Two of these hold up the table of a truck's hydraulic pump unit.

- The table is 200 mm wide and 270 long. Its underside lies 282 above the steel base plate. One support stands under each end of its length.
- The pump unit weighs 60 kg and stands on the table on rubber mounts. Its pump hangs through the table, down to 200 above the base plate.
- A fitter must reach the pump's screws from the table's ends.
- Hoses leave at the long sides, which stay open.
- Shock: 1 g in any horizontal direction.
- Table and base plate are weldable steel.
- Indoors, with some oil about. 300 needed yearly.

Weight is no problem here; the shock across the plate and the fitter's hand decide the shape. Each leg is one 8 mm plate of S235, laser-cut, as wide as the table and welded to it and to the base along its full 200 mm.

A triangular window with its point down gives about 140 mm of width near its top, on the way up to the pump's screws, and leaves the plate broad at its foot. The narrowest section is two struts of 28 x 8 near the top. A 1 g shock along the table puts about 295 N on each leg. With both ends welded, the struts see 295 x 80/600 = 39 MPa. The window's corners are rounded to R14 and R18, so that no crack starts there under the pump's vibration.

CAD program (CadQuery, mm):

```python
"""Pump leg. z = 0 is the ground under the truck, 95 below the top of the base plate; the table is 8 thick."""

import cadquery as cq

BASE_TOP = 95
PUMP_TABLE_TOP = 385

window = (
    cq.Workplane("XZ")
    .polyline([(0, 120), (78, PUMP_TABLE_TOP - 55), (-78, PUMP_TABLE_TOP - 55)])
    .close()
    .extrude(4, both=True)
    .edges("|Y").edges("<Z").fillet(18)
    .edges("|Y").edges(">Z").fillet(14)
)

plate = (
    cq.Workplane("XY", origin=(0, 0, BASE_TOP))
    .box(200, 8, PUMP_TABLE_TOP - 8 - BASE_TOP, centered=(True, True, False))
    .cut(window)
)

result = plate
```
